Design the belt that carries the upper ends of a soft exosuit. We need 5 a year.

Datum: the wearer's mid-plane and hip joint axis. The waist reaches 163 mm to each side, 127 mm ahead and 95 mm behind, and 10 mm of padding goes inside the belt.

Mounting faces (out / fore-aft / up, mm):
- Two muscle brackets: 127 / 112 ahead / 85, facing 45° outward, pattern leaning 17°, its top toward the mid-plane.
- Two valve blocks, 58 × 58: 176 / 2 behind / 68.
- One box, 104 wide × 72 high: 0 / 108 behind / 65.

Each takes four M4 screws on 42 × 22, in spacers of 7 mm diameter and 2.5 mm length. Two strap buckles sit at 156 / 66 behind, each on two 3 mm rivets, 24 apart and 52.5 up.

Each muscle pulls down with 230 N, 1,000 N at most. The belt opens fully in front, where a sewn flap closes it; girth adjusts 30 mm either way.

The belt has to bend round the waist yet hold bolted metal, so it is doubled webbing, 3 mm thick. The spacers let the screws squeeze it to 2.5 mm, which clamps the cloth round each hole. Full muscle pull is 250 N per screw.

It is 90 mm high, from 25 to 115 mm above the hip axis. That covers the 72 mm box and leaves about 10 mm of cloth above the highest bracket hole.

The outline follows the waist with 10 mm left for padding. Between its front and side curves lies a 45° straight of more than 70 mm on each side, where the muscle brackets sit.

The ends lap by 35 mm in front, the outer one stepped out by the cloth's thickness, so they slide over each other for adjustment.

It is laser-cut flat with its twenty 7 mm and four 3 mm holes, then curved. Cutting the holes with the outline keeps the five screw patterns in place without a die.

The model, in build123d:

```python
"""Waist belt, as worn. Heights are from the floor: the hip joint axis is at z = 920."""

import functools
import math
from build123d import *

LEFT, RIGHT = 1, -1  # the wearer's sides; he faces -y
BOTH, UP, DOWN = (LEFT, RIGHT), (0, 0, 1), (0, 0, -1)
PADDED, WEBBING = 3, 1.5  # doubled webbing, or webbing on neoprene; single webbing
HOOK_T, HOOK_W = 1.5, 50  # hook tape; cuffs, wraps and the belt's flap are faced with loop cloth, which it grips anywhere
LAP = PADDED + HOOK_T
BELT_Z = (945, 1035)
BELT_FRONT, BELT_SIDE, BELT_BACK, BELT_CORNER = -140, 176, 108, 239  # the last: x - y of the flat that carries a hip muscle
BELT_FLANK = [(BELT_SIDE, BELT_SIDE - BELT_CORNER, 65), (BELT_SIDE, 46, 30), (134, 88, 60), (80, BELT_BACK, 120)]
BELT_OVER, BELT_LAP, BELT_TAKE_UP, BELT_R = BELT_FRONT - PADDED - 0.2, 35, 40, 25
BELT = [(-BELT_LAP, BELT_FRONT, 0), (BELT_CORNER + BELT_FRONT, BELT_FRONT, BELT_R), *BELT_FLANK, *[(-x, y, r) for x, y, r in BELT_FLANK[::-1]], (-BELT_CORNER - BELT_OVER, BELT_OVER, BELT_R), (0, BELT_OVER, 0)]
LINER, LINER_Z = 10, (955, BELT_Z[1])
LINED = [(-BELT_LAP + 10, BELT_FRONT, 0), *BELT[1:-1], (-BELT_LAP - BELT_TAKE_UP + 5, BELT_OVER, 0)]
CUFF_Z, CUFF_FRONT, CUFF_SIDE = (777, 830), -94.5, 186
CUFF_LAP = [(10, -39, 0), (24, -69, 80), (54, -83, 0)]  # the 65 mm of its inner end that the outer end covers
THIGH_CUFF = [*CUFF_LAP[:-1], (78.5, CUFF_FRONT, 40), (129.5, CUFF_FRONT, 45), (CUFF_SIDE, -38, 50), (CUFF_SIDE, 44, 8), (129, 101, 45), (58, 101, 50), (2, 45, 95), (2, -32.5, 30)]
CUFF_STRAP_END = 112
CUFF_STRAP_W = 30
SHIN_FRONT = -79
WRAP_LAP = [(44, -16, 0), (28, 0, 36), (-28, 0, 36), (-44, -16, 0)]  # the 100 mm over which a wrap's ends lap, about the middle of its back
KNEE_WRAP_Z, KNEE_WRAP_BACK = (528, 614), (98.5, 69)
KNEE_WRAP = [(28, 26.5, 58), (28, -25, 60), (69, SHIN_FRONT, 12), (143, SHIN_FRONT, 9), (170, -30, 40), (170, 31.9, 56)]
CALF_WRAP_Z, CALF_WRAP_BACK, CALF_INSIDE, CALF_SIDE, CALF_FRONT = (306, 420), (119, 71), 54, 184, SHIN_FRONT + 7.5
CALF_WRAP = [(CALF_INSIDE, 34, 30), (CALF_INSIDE, -23, 50), (87, CALF_FRONT, 9), (168, CALF_FRONT, 9), (CALF_SIDE, -16, 50), (CALF_SIDE, 40.4, 45)]
HIP_HOSE, KNEE_HOSE = 165, 190  # free hose: the hip's vented, the knee's inflated
SLEEVE_D, SLEEVE_L = 32, 26
PLATE_T = 5
ANCHOR_PITCH = (42, 22)
SPACER_D = 7
STAND_OFF = SLEEVE_D / 2 + PLATE_T  # muscle's axis to the cloth
HIP_FACING, HIP_FLAT, HIP_ALONG = 45, BELT_CORNER / math.sqrt(2), 11
HIP_TOP = (Rot(0, 0, HIP_FACING) * Pos(HIP_ALONG, -HIP_FLAT - STAND_OFF, 1005)).position
MUSCLES = {"hip": (HIP_TOP, HIP_FACING, 17, HIP_HOSE), "knee": (Vector(106, SHIN_FRONT - STAND_OFF, 556), 0, 6, KNEE_HOSE)}
CAM_RIVETS = [(-9.5, -12), (-9.5, 12)]
RIVET_D = 3
REAR_CAM = (156, 66, 982)
POD_Y, POD_Z = 2, 988
BOX_Z = 985


def mirrored(shape):
    return mirror(shape, Plane.YZ)


def inset(corners, depth):
    """The corners of a band that lies depth further in."""
    points = [Vector(x, y) for x, y, _ in corners]
    inward = [Vector(a.Y - b.Y, b.X - a.X).normalized() for a, b in zip(points, points[1:])]
    moved = [p + (m + n) * depth / (1 + m.dot(n)) for p, m, n in zip(points, inward[:1] + inward, inward + inward[-1:])]
    return [(p.X, p.Y, r and r - depth) for p, (_, _, r) in zip(moved, corners)]


def band(corners, thickness, heights, holes=()):
    """A strip that goes round the body; holes are (place on its outer face, diameter)."""
    with BuildPart() as strip:
        with BuildSketch(Plane.XY.offset(heights[0])):
            with BuildLine():
                faces = [corners, inset(corners, thickness)]
                for face in faces:
                    FilletPolyline(*[c[:2] for c in face], radius=[c[2] for c in face[1:-1]])
                for end in (0, -1):
                    Line(faces[0][end][:2], faces[1][end][:2])
            make_face()
        extrude(amount=heights[1] - heights[0])
        for place, diameter in holes:
            with Locations(place):
                Hole(diameter / 2, thickness + 0.1)
    return strip.part


def muscle_end(muscle, end, side):
    """The frame of a muscle's "top" or "bottom" end: z toward the stud, y toward the body."""
    top, facing, lean, hose = MUSCLES[muscle]
    frame = Pos(side * top.X, top.Y, top.Z) * Rot(0, 0, side * facing) * Rot(0, -side * lean, 0)
    return frame if end == "top" else frame * Pos(0, 0, -hose - SLEEVE_L) * Rot(0, 180, 0)


def anchor(muscle, end, side):
    """The cloth's face under that end's bracket, z outward."""
    return muscle_end(muscle, end, side) * Pos(0, STAND_OFF, 0) * Rot(90, 0, 0)


def on_cloth(x, y, z, facing, side, way=DOWN):
    """A frame on upright cloth: z outward, facing so many degrees from the front toward that side, x along way."""
    outward = Vector(side * math.sin(math.radians(facing)), -math.cos(math.radians(facing)), 0)
    return Location(Plane((side * x, y, z), x_dir=way, z_dir=outward))


def anchor_screws(place):
    return [place * spot for spot in GridLocations(*ANCHOR_PITCH, 2, 2).local_locations]


def anchor_holes(*places):
    return [(spot, SPACER_D) for place in places for spot in anchor_screws(place)]


def cam_buckle(side):
    """The rear strap's, on the belt: x the way its strap is pulled."""
    return on_cloth(*REAR_CAM, 135, side, UP)


def cam_rivets(side):
    return [cam_buckle(side) * Pos(x, y, 0) for x, y in CAM_RIVETS]


def pod(side):
    return on_cloth(BELT_SIDE, POD_Y, POD_Z, 90, side, (0, 1, 0))


BOX = on_cloth(0, BELT_BACK, BOX_Z, 180, LEFT, (-1, 0, 0))


def wrap(corners, back):
    """A wrap's whole way round: its inner end, the corners, and its outer end over the inner one."""
    lap = [(x + back[0], y + back[1], r) for x, y, r in WRAP_LAP]
    return [*lap[:-1], *corners, *inset(lap, -LAP)[1:]]


def centred(width):
    return -width / 2, width / 2


def bands(name):
    """Corners, thickness, heights and holes of a band, as worn on the left."""
    over_lap = inset(CUFF_LAP, -LAP - WEBBING)
    (x0, y0, _), (x1, y1, _), front = *over_lap[1:], CUFF_FRONT - WEBBING
    return {
        "Waist belt": (BELT, PADDED, BELT_Z, anchor_holes(BOX, *[p for s in BOTH for p in (anchor("hip", "top", s), pod(s))]) + [(p, RIVET_D) for s in BOTH for p in cam_rivets(s)]),
        "Belt liner": (inset(LINED, PADDED), LINER, LINER_Z, []),
        "Thigh cuff": ([*THIGH_CUFF, *inset(CUFF_LAP, -LAP)[1:]], PADDED, CUFF_Z, []),
        "Cuff hook tape": (inset(CUFF_LAP, -HOOK_T), HOOK_T, centred(HOOK_W), []),
        "Cuff strap": ([*over_lap[:2], (x0 + (x1 - x0) * (front - y0) / (y1 - y0), front, 30), (CUFF_STRAP_END, front, 0)], WEBBING, centred(CUFF_STRAP_W), []),
        "Knee wrap": (wrap(KNEE_WRAP, KNEE_WRAP_BACK), PADDED, KNEE_WRAP_Z, anchor_holes(anchor("knee", "top", LEFT))),
        "Calf wrap": (wrap(CALF_WRAP, CALF_WRAP_BACK), PADDED, CALF_WRAP_Z, []),
        "Wrap hook tape": (inset(WRAP_LAP, -HOOK_T), HOOK_T, centred(HOOK_W), []),
    }[name]


@functools.cache
def make_band(name, side=LEFT):
    return band(*bands(name)) if side == LEFT else mirrored(make_band(name))


result = make_band('Waist belt')
```
